- Drives and guides a bar with twelve pistons, the outermost 49.5 mm from the axis. These may be out by no more than 0.05 mm through tilt.
- Heights from the lower end, at rest; the stroke is 18 mm down.
- The bar is moulded around the lowest 5.3 mm and must not pull off.
- Two fixed bushes, bore 4 H7: from 6.2 to 9.2 mm and from 46.9 to 49.9 mm.
- A return spring pushes up between them with 6.5 to 11 N. Its upper support ends at 45.2 mm and needs a catalogue retainer.
- A spindle presses on the top end, at 69.2 mm, with about 13 N.
- Steam at 121 °C, water, a trace of grease.
- We need 20,000 of them annually.

Tilt depends on play over bearing length. The bushes span 43.7 mm, so 0.04 mm of play puts the end piston out by 0.045 mm. That asks for a diameter of 3.98 h6, which with an H7 bore gives 0.02 to 0.04 mm.

Centreless grinding reaches this on a plain rod, so the stem keeps one diameter from end to end. It is 303 stainless steel, sawn, faced at both ends and grooved, then ground to Ra 0.4.

One groove, 1.3 mm wide and 3.2 mm at its root, anchors the bar. The other, 0.65 mm wide and 2.3 mm at its root, takes a DIN 6799 E-clip above the spring's support. Its core of 4.2 mm² sees only 3 MPa under 13 N. At 69.2 mm long, the stem still fills the upper bush at the bottom of the stroke. Chamfers of 0.5 mm lead it into the bushes.

CAD program (build123d, mm):

```python
"""Stem."""

from build123d import *

CUT = Mode.SUBTRACT
STEM_Z, CLIP_Z, STEM_TOP, CLIP_D, CLIP_T, CLIP_GROOVE, ANCHOR_Z = 71.8, 117, 141, 2.3, 0.6, 0.65, 1.5
BUSH_BORE = 4
STEM_PLAY = 0.02
STEM_D = BUSH_BORE - STEM_PLAY


def turned(*points):
    """A solid of revolution through (radius, height) points."""
    with BuildPart() as solid:
        with BuildSketch(Plane.XZ):
            Polygon(*points, align=None)
        revolve()
    return solid.part


def disc(radius, z0, z1):
    return turned((0, z0), (radius, z0), (radius, z1), (0, z1))


def stem_grooves():
    """Height above the stem's foot, width and root diameter: one anchors the bar, one takes the clip."""
    return (ANCHOR_Z, 2 * CLIP_GROOVE, 3.2), (CLIP_Z + CLIP_T - CLIP_GROOVE - STEM_Z, CLIP_GROOVE, CLIP_D)


with BuildPart() as stem:
    add(disc(STEM_D / 2, 0, STEM_TOP - STEM_Z))
    chamfer(stem.edges().filter_by(GeomType.CIRCLE), 0.5)
    for z, width, root in stem_grooves():
        add(turned((root / 2, z), (STEM_D, z), (STEM_D, z + width), (root / 2, z + width)), mode=CUT)

result = stem.part
```
